Fixed body of a pneumatic three-jaw gripper, 1,200 a year. Z is the cylinder axis, zero at the wrist; jaws run at 90°, 210° and 330°.

- Wrist: M8 at 30°, 150°, 270° and 5 H7 pins at 60°, 240°, all at R35, up to Z 17
- Base cover: 4.3 thick, Ø58.7 spigot to Z 7.4, six M4 at R35; two M4 air ports at R33.2, at the angles of the M5 air ports
- Piston: Ø58, cup-shaped with a Ø44 hollow; at the top its rim reaches Z 25.3 and its web stops at Z 20
- Rod Ø14, bush Ø18 × 4.6, O-ring 14 × 1.5
- Jaws 20.4 wide, underside Z 27.8
- Rails 11 high, 44 long, centred at Z 36.6, backs 11.5 from the jaw's middle, two M4 each
- End caps at R52.4; cover plate gasket at Z 46.4
- M5 air ports at Z 13.3, 134.3° and 165.7°; M5 purge port
- Ø6 magnetic and Ø4 inductive switches; the inductive ones sit at R38 under each jaw, in Ø7 bushes with a Ø10 × 0.5 flange and an O-ring 7 × 1

It bears 8 bar, and 105 N m from any jaw.

Bore, bolt circle and jaw channels crowd each other, so I want a strong alloy that machines well: 7075-T6, turned from bar, milled from both ends and indexed for the side holes. Hard anodising gives the bore a running surface.

The M8 threads come to 31 mm from the axis, which leaves 2 mm beside the 58 mm bore. A hub hangs from the roof into the piston's hollow and holds bush and rod seal, so the jaw channels can start at Z 27.5, only 2 mm above the roof.

Rails are let 1 mm into the channel walls. Tipping a jaw across puts about 6.2 kN on each of its rails, or 205 MPa over 30 mm of seat; the screws only retain them.

Port A's air crosses above the bore and drops through the roof. Port B's enters by a slit below the piston ring's lowest place. No seal runs over a hole. The arms meet in R12, and blend into the cylinder with R10.

The model, in CadQuery:

```python
"""Housing."""

from math import atan2, cos, degrees, hypot, radians, sin, tan
import cadquery as cq

ARMS = (90, 210, 330)
FRONT, AIR_SIDE, PURGE_SIDE = LEDGES = (270, 150, 30)
PISTON_STROKE = 11
PITCH = {2.5: 0.45, 3: 0.5, 4: 0.7, 5: 0.8, 8: 1.25}
TAP_DRILL = {2.5: 2.1, 3: 2.5, 4: 3.3, 5: 4.2, 8: 6.8}
CLEARANCE = {2.5: 3.4, 3: 3.4, 4: 4.5, 5: 5.5, 8: 8.4}
DRILL_POINT = 140
RUN_OUT = 2  # pitches of drilled hole under a thread
LEAD_IN = 0.3
RING_LEAD, RING_LEAD_L = 0.4, 0.7  # 30 degree lead-in that an O-ring passes
CYLINDER_D = 80
ARM_BOTTOM, LEDGE_Z, HOUSING_TOP = 22, 30.3, 46.4
ARM_W, ARM_END, CORNER_R = 43.4, 52.4, 4
CROTCH_R, BLEND_R = 12, 10
CHANNEL_W, CHANNEL_FLOOR = 21, 27.5
BORE_D = 58
MOUTH_D, MOUTH_TOP = BORE_D + 2 * RING_LEAD, 7.9  # takes the cover's spigot, and lets the piston's ring pass untouched
ROOF_Z, ROOF_HUB_D = 25.5, 38  # the piston's rim rises round the hub that carries the rod bush
ROD_HOLE_D, ROD_GROOVE_D, ROD_GROOVE_W = 14.2, 16.5, 2.2  # the bush closes the rod seal's groove
ROD_BUSH_D = 18
ROD_BUSH_L = 4.6
ROD_BUSH_Z = CHANNEL_FLOOR - ROD_BUSH_L
MOUNT_R, MOUNT_THREAD, MOUNT_DEPTH = 35, 8, 17
MOUNT_SEAT_Z, MOUNT_RECESS_W, FRONT_MOUTH_D = 24.1, 10.4, 8.5
PIN_D, PIN_ANGLES = 5, (AIR_SIDE - 90, AIR_SIDE + 90)
PORT_THREAD, PORT_DEPTH, PORT_Z = 5, 4.5, 13.3
SPOT_FACE_D, SPOT_FACE_R = 8, 39.5
BASE_PORT_SPAN = 18
BASE_PORT_OFFSET = 32
RISER_R = hypot(BASE_PORT_OFFSET, BASE_PORT_SPAN / 2)
PORT_SPREAD = degrees(atan2(BASE_PORT_SPAN / 2, BASE_PORT_OFFSET))
PORT_A, PORT_B = AIR_SIDE + PORT_SPREAD, AIR_SIDE - PORT_SPREAD
RISER_D, CROSS_D, PURGE_D = 3.2, 2.6, 2.4
CROSS_Z, INLET_R = 27.6, 26.5  # A runs above the bore and comes down through the roof
FEED_H, FEED_CUTTER_D = 1.5, 12  # B comes in by a slit in the bore's mouth, under the piston
RISER_TOP = {PORT_A: 28.4, PORT_B: PORT_Z}
BALL_SEAT_D = 2.95
BALL_SEAT_DEPTH = 2.6
PURGE_ANGLE, PURGE_Z, PURGE_DEPTH = 15, 26.8, 6
PURGE_WAY_Z, PURGE_OUTLET_R = 27.6, 13.2
SIDE_PORTS = {PORT_A: (PORT_Z, PORT_DEPTH), PORT_B: (PORT_Z, PORT_DEPTH), PURGE_ANGLE: (PURGE_Z, PURGE_DEPTH)}
SLOT_ANGLES = (FRONT - 13, FRONT + 13)
SLOT_R = 36.7
SLOT_D = 6.25
SLOT_MOUTH = 4.4
SENSOR_R, GROOVE_W = 38, 10
BUSH_D = 7
BUSH_FLANGE_D = 10.2
BUSH_FLANGE_H = 0.5
BUSH_GLAND_D, BUSH_GLAND_H = 8.7, 1.25  # O-ring under the flange
CLAMP_SIDES = dict(zip(ARMS, (-1, -1, 1)))
CLAMP_THREAD = 2.5
CLAMP_Z = 23.9
CLAMP_HOLE_D = 2.6
CLAMP_SUNK = 9
COVER_H, COVER_TOP = 4.3, 7.4
COVER_SCREW_R = 35
COVER_SCREW_ANGLES = [arm + side * 16 for arm in ARMS for side in (-1, 1)]
COVER_THREAD = 4
COVER_TAPPED = 10
M4_COUNTERBORE = 7.5
WEB_TOP = 1.6
STOP_D, STOP_H, STOP_Z = 22, 0.5, COVER_TOP + WEB_TOP + PISTON_STROKE  # the roof's land on which the web stops
RAIL_Z = 36.6
RAIL_H = 11
RAIL_BACK = 11.5
RAIL_SCREWS_X = (26.8, 37.9)
RAIL_THREAD = 4
RAIL_SCREW_SEAT = 18.9
REACH = 62
DOWEL_D = 2.5
DOWEL_Y = 14
DOWEL_Z = 37
DOWEL_SEAT = 4.5
CAP_SCREW_Y = 13.5
CAP_SCREW_Z = 28.5
CAP_THREAD = 3
CAP_TAPPED = 7
PLATE_THREAD = 2.5
PLATE_TAPPED = 5
MID_SCREW_X = 33.6
PLATE_SCREW_Y = 14
INNER_SCREW_R = 18


def polar(angle, out, across=0):
    """The point that lies `out` along the direction `angle` and `across` to its left."""
    c, s = cos(radians(angle)), sin(radians(angle))
    return (out * c - across * s, out * s + across * c)


def facing(angle, out, z, across=0):
    """An upright plane at that point, looking along `angle`."""
    return cq.Plane((*polar(angle, out, across), z), (*polar(angle + 90, 1), 0), (*polar(angle, 1), 0))


def underside(angle, out, z):
    """A plane at that point, looking down."""
    return cq.Plane((*polar(angle, out), z), (1, 0, 0), (0, 0, -1))


HOUSING_SCREWS = [polar(arm, MID_SCREW_X, side * PLATE_SCREW_Y) for arm in ARMS for side in (-1, 1)]
HOUSING_SCREWS += [polar(ledge, INNER_SCREW_R) for ledge in LEDGES]
RAIL_SEATS = [facing(arm + side * 90, RAIL_SCREW_SEAT, RAIL_Z, -side * x)
              for arm in ARMS for side in (1, -1) for x in RAIL_SCREWS_X]
CLAMP_MOUTHS = [facing(arm + side * 90, ARM_W / 2, CLAMP_Z, -side * SENSOR_R) for arm, side in CLAMP_SIDES.items()]
DOWEL_MOUTHS = [facing(arm, ARM_END, DOWEL_Z, side * DOWEL_Y) for arm in ARMS for side in (-1, 1)]


def turned(points):
    """A solid of revolution about Z from its (radius, height) profile."""
    return cq.Workplane("XZ").polyline(points).close().revolve(360, (0, 0), (0, 1))


def drilled(d, depth, thread=0, tapped=0):
    """A blind hole along -Z that ends in the drill's point; with `thread`, tapped `tapped` deep."""
    tip = depth + d / 2 / tan(radians(DRILL_POINT / 2))
    mouth = [(thread / 2, 0), (thread / 2, -tapped), (d / 2, -tapped)] if thread else [(d / 2, 0)]
    return turned([(0, 0), *mouth, (d / 2, -depth), (0, -tip)])


def tapped_hole(thread, depth):
    """A blind tapped hole along -Z."""
    return drilled(TAP_DRILL[thread], depth + RUN_OUT * PITCH[thread], thread, depth)


def seat(d, depth, lead=0):
    """A flat-bottomed bore along -Z, with a lead-in chamfer if one is given."""
    mouth = [(d / 2 + lead, 0), (d / 2, -lead)] if lead else [(d / 2, 0)]
    return turned([(0, 0), *mouth, (d / 2, -depth), (0, -depth)])


def reamed(d, depth):
    """A blind dowel hole along -Z, with its lead-in and the drill's run-out."""
    return seat(d, depth, LEAD_IN).union(drilled(d - 0.2, depth + 1))


def at(places, tool):
    """Copies of the tool at the given points or planes."""
    return cq.Workplane("XY").newObject([tool.val().moved(cq.Location(place)) for place in places])


def star(length, width, bottom, top):
    """Three sharp-cornered arms at 120 degrees."""
    crotch = width / 2 / tan(radians(60))
    points = [polar(arm, x, y) for arm in ARMS
              for x, y in ((length, -width / 2), (length, width / 2), (crotch, width / 2))]
    return cq.Workplane("XY", origin=(0, 0, bottom)).polyline(points).close().extrude(top - bottom)


def notches(angles, centre_r, width, bottom, top):
    """U-shaped notches that open outward through the cylinder's wall."""
    outline = cq.Workplane("XY", origin=(0, 0, bottom))
    for angle in angles:
        outline = outline.pushPoints([polar(angle, centre_r + width / 2)]).slot2D(2 * width, width, angle)
    return outline.extrude(top - bottom)


def off_axis(edge):
    """Distance of the edge's centre from the Z axis."""
    centre = edge.Center()
    return hypot(centre.x, centre.y)


rim = CYLINDER_D / 2

# Cylinder, ledges and arms
cylinder = cq.Workplane("XY", origin=(0, 0, COVER_H)).circle(rim).extrude(ARM_BOTTOM - COVER_H)
ledges = (
    star(ARM_END, ARM_W, ARM_BOTTOM, LEDGE_Z)
    .edges("|Z").filter(lambda e: off_axis(e) > rim).fillet(CORNER_R)
    .union(cq.Workplane("XY", origin=(0, 0, ARM_BOTTOM)).circle(rim).extrude(LEDGE_Z - ARM_BOTTOM))
    .edges("|Z").filter(lambda e: abs(off_axis(e) - rim) < 0.01).fillet(BLEND_R)
)
arms = (
    star(ARM_END, ARM_W, LEDGE_Z, HOUSING_TOP)
    .edges("|Z").filter(lambda e: off_axis(e) > rim).fillet(CORNER_R)
    .edges("|Z").filter(lambda e: off_axis(e) < rim).fillet(CROTCH_R)
)
housing = cylinder.union(ledges).union(arms)

# Bore, with a lead-in for the base O-ring and one for the piston's ring; the roof with its hub and stop
housing = housing.cut(turned([
    (0, COVER_H), (MOUTH_D / 2 + RING_LEAD, COVER_H), (MOUTH_D / 2, COVER_H + RING_LEAD_L),
    (MOUTH_D / 2, MOUTH_TOP), (BORE_D / 2, MOUTH_TOP + RING_LEAD_L), (BORE_D / 2, ROOF_Z),
    (ROOF_HUB_D / 2, ROOF_Z), (ROOF_HUB_D / 2, STOP_Z + STOP_H), (STOP_D / 2, STOP_Z + STOP_H),
    (STOP_D / 2, STOP_Z), (0, STOP_Z),
]))

# Seats of the rod's bush and seal
housing = (
    housing
    .cut(seat(ROD_BUSH_D, ROD_BUSH_L, LEAD_IN).translate((0, 0, CHANNEL_FLOOR)))
    .cut(seat(ROD_HOLE_D, CHANNEL_FLOOR - STOP_Z).translate((0, 0, CHANNEL_FLOOR)))
    .cut(seat(ROD_GROOVE_D, ROD_GROOVE_W, LEAD_IN).translate((0, 0, ROD_BUSH_Z)))
)

# Jaw channels with a lead-in for the jaw seals, and the seats of the rails in their walls
housing = housing.cut(star(REACH, CHANNEL_W, CHANNEL_FLOOR, CHANNEL_FLOOR + HOUSING_TOP))
channel_edges = housing.edges("%LINE and >Z").sort(lambda e: e.Length())[-6:]  # the longest ones on top
housing = channel_edges.chamfer(LEAD_IN)
housing = housing.cut(star(REACH, 2 * RAIL_BACK, RAIL_Z - RAIL_H / 2, RAIL_Z + RAIL_H / 2))
to_wall = (0, 0, ARM_W / 2 - RAIL_SCREW_SEAT)
housing = (
    housing
    .cut(at(RAIL_SEATS, seat(M4_COUNTERBORE, ARM_W / 2 - RAIL_SCREW_SEAT).translate(to_wall)))
    .cut(at(RAIL_SEATS, seat(CLEARANCE[RAIL_THREAD], (ARM_W - CHANNEL_W) / 2).translate(to_wall)))
)

# Threads for plate, caps and base cover, and the caps' dowel holes
cap_screws = [facing(arm, ARM_END, CAP_SCREW_Z, side * CAP_SCREW_Y) for arm in ARMS for side in (-1, 1)]
cover_screws = [underside(angle, COVER_SCREW_R, COVER_H) for angle in COVER_SCREW_ANGLES]
housing = (
    housing
    .cut(at([(x, y, HOUSING_TOP) for x, y in HOUSING_SCREWS], tapped_hole(PLATE_THREAD, PLATE_TAPPED)))
    .cut(at(cap_screws, tapped_hole(CAP_THREAD, CAP_TAPPED)))
    .cut(at(DOWEL_MOUTHS, reamed(DOWEL_D, DOWEL_SEAT)))
    .cut(at(cover_screws, tapped_hole(COVER_THREAD, COVER_TAPPED)))
)

# Wrist face: threads, pin holes, and the recesses for screws from above
housing = (
    housing
    .cut(at([underside(ledge, MOUNT_R, COVER_H) for ledge in LEDGES],
            drilled(TAP_DRILL[MOUNT_THREAD], LEDGE_Z, MOUNT_THREAD, MOUNT_DEPTH - COVER_H)))
    .cut(at([underside(angle, MOUNT_R, COVER_H) for angle in PIN_ANGLES], reamed(PIN_D, MOUNT_DEPTH - COVER_H)))
    .cut(seat(FRONT_MOUTH_D, LEDGE_Z - MOUNT_SEAT_Z).translate((*polar(FRONT, MOUNT_R), LEDGE_Z)))
    .cut(notches((AIR_SIDE, PURGE_SIDE), MOUNT_R, MOUNT_RECESS_W, MOUNT_SEAT_Z, LEDGE_Z))
)

# Keyhole slots for the magnetic switches
keyhole = (
    cq.Workplane("XY").circle(SLOT_D / 2).extrude(LEDGE_Z - COVER_H)
    .union(cq.Workplane("XY").box(SLOT_D, SLOT_MOUTH, LEDGE_Z - COVER_H, centered=(False, True, False)))
)
housing = housing.cut(at([cq.Plane((*polar(angle, SLOT_R), COVER_H), (*polar(angle, 1), 0), (0, 0, 1))
                          for angle in SLOT_ANGLES], keyhole))

# Grooves, seats and clamp threads for the inductive switches
bushes = [(*polar(arm, SENSOR_R), CHANNEL_FLOOR) for arm in ARMS]
housing = (
    housing
    .cut(notches(ARMS, SENSOR_R, GROOVE_W, 0, ARM_BOTTOM))
    .cut(at(bushes, seat(BUSH_FLANGE_D, BUSH_FLANGE_H)))
    .cut(at(bushes, seat(BUSH_D, CHANNEL_FLOOR - ARM_BOTTOM)))
    .cut(at(bushes, seat(BUSH_GLAND_D, BUSH_GLAND_H, LEAD_IN).translate((0, 0, -BUSH_FLANGE_H))))
    .cut(at(CLAMP_MOUTHS, drilled(CLAMP_HOLE_D, BLEND_R + CLAMP_SUNK).translate((0, 0, BLEND_R))))
    .cut(at(CLAMP_MOUTHS, seat(CLAMP_THREAD, BLEND_R + ARM_W / 2).translate((0, 0, BLEND_R))))
)

# Ports A and B each meet a riser from the base; neither opens where a seal runs
for angle, top in RISER_TOP.items():
    housing = housing.cut(at([underside(angle, RISER_R, COVER_H)], drilled(RISER_D, top - COVER_H)))
housing = (
    housing
    .cut(at([facing(PORT_A, rim, CROSS_Z)], seat(BALL_SEAT_D, BALL_SEAT_DEPTH)))
    .cut(at([facing(PORT_A, rim, CROSS_Z)], drilled(CROSS_D, rim - INLET_R + CROSS_D / 2)))
    .cut(at([underside(PORT_A, INLET_R, ROOF_Z)], drilled(RISER_D, CROSS_Z - ROOF_Z)))
    .cut(seat(FEED_CUTTER_D, FEED_H).translate((*polar(PORT_B, RISER_R - FEED_CUTTER_D / 2), MOUTH_TOP)))
)
for angle, (z, depth) in SIDE_PORTS.items():
    spot_face = facing(angle, SPOT_FACE_R, z)
    housing = (
        housing
        .cut(at([spot_face], seat(SPOT_FACE_D, 2).translate((0, 0, 2))))
        .cut(at([spot_face], tapped_hole(PORT_THREAD, depth)))
    )

# Purge passage, over the roof into the wedge chamber
housing = housing.cut(at([facing(PURGE_ANGLE, rim, PURGE_WAY_Z)], drilled(PURGE_D, rim - PURGE_OUTLET_R)))

result = housing
```
